The upright wall of a pasta cooker's large basket. Datum: the underside of the basket, at its centre.

- The basket's bottom plate, 278.8 x 143.8 mm with 14.4 mm corner radii, fits inside the wall's lower edge and is joined to it.
- A 5 mm wire rim runs round the outside of the top edge and carries the handles. It must stay above the tank's rim, which is 162 mm above the datum.
- The tank is 294 mm wide at the datum. Its rear wall there is 97 mm behind the basket's centre, and a loose bridge across the tank's mouth is 140 mm in front of that centre, so the basket has 237 mm of depth to pass through.
- The basket lifts 3 kg of drained pasta.
- Water must pass on all sides, and dry spaghetti 1.7 mm thick, standing upright, must stay inside.
- It works in boiling salted water, is rinsed daily and must not scratch hands.
- 2,000 a year.

I make the wall as one strip of 0.61 mm 304 wrapped round the bottom plate, 280 x 145 mm outside. A single strip needs only one butt seam, in the middle of the left end, where it can be welded flat.

The height is 180 mm. With the 5 mm rim at the top edge, the wire's underside lies about 14 mm above the tank's rim.

The strip is punched flat with a cluster tool, before folding: 2 mm holes at 5 mm pitch in staggered rows, nearly 3,700 in all. Upright spaghetti lies across these holes and doesn't point into them. The 3 mm webs are wide enough to punch cleanly in this thickness.

The holes run from 15 to 152 mm above the datum. Below, above, beside the seam and round the 15 mm corners the sheet stays plain, for the welds and for even bends.

CAD program (CadQuery, mm):

```python
"""Large basket wall."""

import cadquery as cq

MESH = 0.61
LARGE = (280, 145, 180, 15, 5)
WALL_PERF = 2, 5
PERF_ROWS, PERF_Z, PERF_MARGIN, SEAM = 28, 84, 1.5, 0.2
CLUSTER = 4, 4  # the holes come in groups of so many columns and rows


def perf_count(length, pitch):
    """How many holes fit along a length, in whole groups."""
    return int((length - 2 * PERF_MARGIN) / pitch / CLUSTER[0]) * CLUSTER[0]


def perforated(outline, d, p, columns, rows, middle=0):
    """A sheet with a staggered field of holes."""
    holes = [
        ((i + j % 2 / 2 - columns / 2 + 0.25) * p, middle + (j - rows / 2 + 0.5) * p)
        for i in range(columns)
        for j in range(rows)
    ]
    return outline.pushPoints(holes).circle(d / 2).extrude(MESH)


def wall_panel(length, height):
    outline = cq.Workplane("XZ").moveTo(0, height / 2).rect(length, height)
    return perforated(outline, *WALL_PERF, perf_count(length, WALL_PERF[1]), PERF_ROWS, PERF_Z)


def basket_wall(width, depth, height, r, _):
    """One strip, with its seam in the middle of the left end."""
    half = depth / 2 - r - SEAM / 2
    long, short, by_seam = (wall_panel(length, height) for length in (width - 2 * r, depth - 2 * r, half))

    # the four corners
    corners = (
        cq.Workplane("XY")
        .rect(width, depth)
        .extrude(height)
        .edges("|Z")
        .fillet(r)
        .faces("|Z")
        .shell(-MESH)
        .cut(cq.Workplane("XY").box(width - 2 * r, depth, height, centered=(True, True, False)))
        .cut(cq.Workplane("XY").box(width, depth - 2 * r, height, centered=(True, True, False)))
    )

    panels = [
        panel.translate((x, y, 0)).rotate((0, 0, 0), (0, 0, 1), turn).val()
        for panel, turn, x, y in (
            (long, 0, 0, depth / 2),
            (long, 180, 0, depth / 2),
            (short, -90, 0, width / 2),
            (by_seam, 90, (half + SEAM) / 2, width / 2),
            (by_seam, 90, -(half + SEAM) / 2, width / 2),
        )
    ]
    return corners.union(cq.Workplane("XY").newObject(panels), clean=False)


result = basket_wall(*LARGE)
```
